Two equal pinions in a robot's wrist each drive a crown wheel at a right angle, five to one.

Places run along the pinion's axis from the point where it meets the crown's axis.
- Crown wheel: 50 teeth, module 3, 25°, profile shift −0.4, toothed between radii of 58 and 77 mm.
- Two taper roller bearings with 20 mm bores have their inner rings at 91 to 106 and 135 to 150, with a spacer between. Both go on from the far end.
- A spur gear with a hexagon bore, 17 mm across flats, sits from 150 to 190. A washer and an M8 screw clamp it from the end.
- The housing leaves a bore of 37 mm from 57 to 91.
- Torque: 32 N·m rated, 80 N·m peak, both ways, up to 400 rpm, in oil.
- 3,000 a year.

Five to one against 50 teeth leaves ten. At the small end their root circle is only about 20 mm across. A separate gear on a 20 mm stem would have no wall left there, so head and stem are one piece.

It is turned from 16MnCr5. The tooth gaps are milled and the head is case-hardened, as few, small teeth carry about 80 / 0.0135 = 5.9 kN at peak. The head is 36 mm across, for the 37 mm bore. Behind it the diameter drops to 26 mm, which gives the cutter room to leave and the first bearing its shoulder.

The hexagon is milled to 16.94 mm across flats. Its corners measure 19.6 mm, so both bearings slide over them. With the M8 thread inside, this section sees about 90 MPa at 80 N·m. It ends at 189, 1 mm inside the spur gear, so the washer clamps the gear and not the stem.

CAD program (build123d, mm):

```python
"""Bevel pinion."""

import math
from collections import namedtuple
from build123d import *

Cut = namedtuple("Cut", "kind side level spots d depth above inner outline fine", defaults=(0, 0, 0, 0, None, 0))
Bevel = namedtuple("Bevel", "module teeth mate addendum dedendum shift angle", defaults=(20,))
Ring = namedtuple("Ring", "bore outside width")
CENTRE = [(0, 0)]


def polar(radius, angle, about=(0, 0)):
    return about[0] + radius * math.cos(math.radians(angle)), about[1] + radius * math.sin(math.radians(angle))


def circle_of(count, diameter, start=0, about=(0, 0)):
    return [polar(diameter / 2, start + 360 * k / count, about) for k in range(count)]


def inset(corners, by):
    """The corners of an anticlockwise outline, moved inward."""
    result = []
    for before, corner, after in zip(corners[-1:] + corners, corners, corners[1:] + corners[:1]):
        a, b = ((Vector(*q[:2]) - Vector(*p[:2])).normalized() for p, q in ((before, corner), (corner, after)))
        shift = Vector(0, 0, 1).cross(a + b) * (by / (1 + a.dot(b)))
        result.append((corner[0] + shift.X, corner[1] + shift.Y, *[max(r - by, 3) for r in corner[2:]]))
    return result


def stepped(start, outside, inside=()):
    """Half section (radius, place) of a turned piece. Steps are (diameter, to), cones (diameter, diameter, to)."""
    def line(steps):
        points, at = [], start
        for *sizes, to in steps:
            points += [(sizes[0] / 2, at), (sizes[-1] / 2, to)]
            at = to
        return points
    points = line(outside) + line(inside or [(0, outside[-1][-1])])[::-1]
    return [p for p, before in zip(points, points[-1:] + points) if p != before]


def cones(gear):
    """Root, pitch and tip angle of a bevel gear, in radians."""
    pitch, length = math.atan2(gear.teeth, gear.mate), gear.module * math.hypot(gear.teeth, gear.mate) / 2
    return (pitch - math.atan(gear.module * (gear.dedendum - gear.shift) / length), pitch,
            pitch + math.atan(gear.module * (gear.addendum + gear.shift) / length))


LEAD = 0.5  # lead-in chamfer
SEAT = 0.012  # on a bearing journal, k5
HEX_PLAY = 0.06  # off the flats of a hexagon drive, which is bedded in retaining compound and clamped by its end screw
BEVEL_PLAY = 0.03
DRILL_POINT, MARK_POINT, CENTRE_HOLE = 140, 118, 2.5
PITCH = {3: 0.5, 4: 0.7, 5: 0.8, 6: 1, 8: 1.25, 10: 1.5, 12: 1.75, 16: 1.5, 20: 1.5}
PINION_BEARING = Ring(20, 42, 15)
BEVEL_PINION = Bevel(3, 10, 50, 0.85, 1.1, 0.4, 25)
GEAR_FLOOR = -150
PINION_SHOULDER = 91
PINION_HEAD = 36
CROWN_RADII, PINION_HEX = (58, 77), 17
PINION_SLOPE = 2 * math.tan(cones(BEVEL_PINION)[2])
BEVEL_PINION_BLANK = stepped(CROWN_RADII[0], [(CROWN_RADII[0] * PINION_SLOPE, PINION_HEAD, PINION_HEAD / PINION_SLOPE), (PINION_HEAD, CROWN_RADII[1]),
                                              (26, PINION_SHOULDER), (PINION_BEARING.bore + SEAT, 189)])
PINION_TAP = Cut("tap", "+Z", 189, CENTRE, 8, 18)
PINION_DRIVE = (PINION_HEX - HEX_PLAY, -GEAR_FLOOR - 0.5, PINION_TAP.level)  # hexagon: across flats, from, to
PINION_SPAN = (55, 81)
ADD = Mode.ADD
CUT = Mode.SUBTRACT


def on(side, level=0, spot=(0, 0), turn=0):
    """A place on the face that looks toward `side`, with z out of that face."""
    axis = "XYZ".index(side[1])
    origin, normal = list(spot), [0, 0, 0]
    origin.insert(axis, level)
    normal[axis] = int(side[0] + "1")
    return Plane(origin, x_dir=(0, 1, 0) if axis == 0 else (1, 0, 0), z_dir=normal).location * Rot(0, 0, turn)


def outline(corners):
    """A sketch through corners (u, v) or (u, v, radius)."""
    with BuildSketch() as sketch:
        Polygon(*[corner[:2] for corner in corners], align=None)
        for u, v, *radius in corners:
            if radius and radius[0]:
                fillet(sketch.vertices().sort_by_distance((u, v, 0))[0], radius[0])
    return sketch.face()


def disc(diameter, about=(0, 0)):
    return Face(Wire.make_circle(diameter / 2, Plane((*about, 0))))


def across(axis, level):
    return on({"X": "+X", "Y": "-Y", "Z": "+Z"}[axis], level)


def prism(sketch, axis, start, end, mode=ADD):
    return extrude(across(axis, start) * sketch, end - start, dir=[axis == name for name in "XYZ"], mode=mode)


def chamfered(profile, lead=LEAD):
    """A turned profile with a lead-in on each square outside corner."""
    points = []
    for before, corner, after in zip(profile[-1:] + profile, profile, profile[1:] + profile[:1]):
        a, b = Vector(*corner) - Vector(*before), Vector(*after) - Vector(*corner)
        size = min(lead, 0.3 * a.length, 0.3 * b.length)
        if corner[0] and abs(a.dot(b)) < 1e-6 and a.cross(b).Z > 0:
            points += [tuple(Vector(*corner) + way.normalized() * size)[:2] for way in (-a, b)]
        elif abs(a.cross(b).Z) > 1e-9:
            points.append(corner)
    return points


def revolved(profile, at=Location(), mode=ADD):
    section = Face(Wire.make_polygon([(r, 0, z) for r, z in profile]))
    add(at * Solid.revolve(section, 360, Axis.Z), mode=mode)


def turned(profile, at=Location()):
    revolved(chamfered(profile), at)


def pitch_of(cut):
    return cut.fine or PITCH.get(cut.d)


def drilled(cut):
    """Diameter and full-diameter depth of the drill for a hole, a thread or a reamed hole."""
    if cut.kind == "tap":
        return round(cut.d - pitch_of(cut), 2), cut.depth + 2 * pitch_of(cut)
    return (cut.d - 0.2, cut.depth + 0.6) if cut.kind == "ream" else (cut.d, cut.depth)


def machine(*cuts, faces=()):
    """Faces, bores, pockets, holes and threads; with `faces`, the same on each of these slanting places."""
    chips = []
    for cut in cuts:
        axis, out, r = cut.side[1], int(cut.side[0] + "1"), cut.d / 2
        if cut.outline:
            shape = outline(inset(cut.outline, -r)).cut(outline(inset(cut.outline, r))).face() if cut.kind == "groove" else outline(cut.outline)
            chips += [prism(Pos(*spot) * shape, axis, cut.level - out * cut.depth, cut.level + out * (cut.above + 1), Mode.PRIVATE).solid() for spot in cut.spots]
            continue
        if cut.kind == "spot":
            profile = [(0, 0), (r, 0), (r, cut.above + 1), (0, cut.above + 1)]
        elif cut.kind == "groove":
            profile = stepped(-cut.depth, [(cut.inner + 2 * cut.d, 0)], [(cut.inner, 0)])
        elif cut.kind == "centre":
            profile = [(0, -CENTRE_HOLE), (CENTRE_HOLE * math.tan(math.pi / 6), 0), (0, 0)]
        elif cut.kind == "bore":
            profile = [(0, -cut.depth), (r, -cut.depth), (r, -LEAD), (r + LEAD, 0), (0, 0)]
        else:
            drill, deep = drilled(cut)
            point = drill / 2 / math.tan(math.radians((MARK_POINT if cut.kind == "mark" else DRILL_POINT) / 2))
            profile = [(0, -deep - point), (drill / 2, -deep)] + [(drill / 2, -cut.depth), (r, -cut.depth)] * (drill < cut.d) + [(r, 0), (0, 0)]
        tool = Solid.revolve(Face(Wire.make_polygon([(x, 0, z) for x, z in profile])), 360, Axis.Z)
        chips += [on(cut.side, cut.level, spot) * tool for spot in cut.spots]
    if chips:
        add([face * chip for face in faces for chip in chips] or chips, mode=CUT)


def hexagon(flats):
    return outline(circle_of(6, flats / math.cos(math.pi / 6)))


def hex_drive(flats, start, end):
    prism(disc(2 * flats).cut(hexagon(flats)).face(), "Z", start, end, CUT)


def gap_section(flank, foot, beyond):
    """A tooth gap that is symmetric about y = 0: three points of one flank, its foot on the root, and a point clear of the tip."""
    other = lambda p: Vector(p.X, -p.Y, p.Z)
    corners = [flank[2], beyond, other(beyond), other(flank[2])], [other(flank[0]), other(foot), foot, flank[0]]
    lines = [Edge.make_line(a, b) for run in corners for a, b in zip(run, run[1:]) if (a - b).length > 1e-6]
    return Wire([Edge.make_three_point_arc(*flank), Edge.make_three_point_arc(*map(other, flank)), *lines])


def bevel_ray(gear, cone):
    """The line from the apex along the flank of the gap on +x, at a cone angle: a spherical involute."""
    pitch, angle = cones(gear)[1], math.radians(gear.angle)
    base = math.asin(math.sin(pitch) * math.cos(angle))
    involute = lambda g: math.acos(min(1, math.cos(g) / math.cos(base))) / math.sin(base) - math.acos(min(1, math.tan(base) / math.tan(g)))
    tooth = (math.pi / 2 + 2 * gear.shift * math.tan(angle) - BEVEL_PLAY / 2 / gear.module) / gear.teeth
    turn = math.pi / gear.teeth - tooth - involute(pitch) + involute(cone)
    return Vector(math.sin(cone) * math.cos(turn), math.sin(cone) * math.sin(turn), math.cos(cone))


def bevel_flank(gear):
    """Foot and three points of the flank, on the plane one unit from the apex along the pitch line."""
    root, pitch, tip = cones(gear)
    low = max(root, math.asin(math.sin(pitch) * math.cos(math.radians(gear.angle))))
    rays = [bevel_ray(gear, cone) for cone in (root, low, 0.6 * low + 0.4 * tip, tip + 0.001)]
    return [ray / ray.dot(Vector(math.sin(pitch), 0, math.cos(pitch))) for ray in rays]


def bevel_teeth(gear, near, far, phase=0):
    """Cuts the gaps between two distances from the apex; the first lies `phase` pitches from +x."""
    pitch = cones(gear)[1]
    sections = []
    for distance in (near, far):
        foot, *flank = [point * distance for point in bevel_flank(gear)]
        sections.append(gap_section(flank, foot, flank[2] + Vector(math.cos(pitch), 0, -math.sin(pitch)) * distance / 50))
    gap = Solid.make_loft(sections, ruled=True)
    add([Rot(0, 0, 360 * (k + phase) / gear.teeth) * gap for k in range(gear.teeth)], mode=CUT)


with BuildPart() as pinion:
    turned(BEVEL_PINION_BLANK)
    hex_drive(*PINION_DRIVE)
    machine(PINION_TAP)
    bevel_teeth(BEVEL_PINION, *PINION_SPAN)

result = pinion.part
```
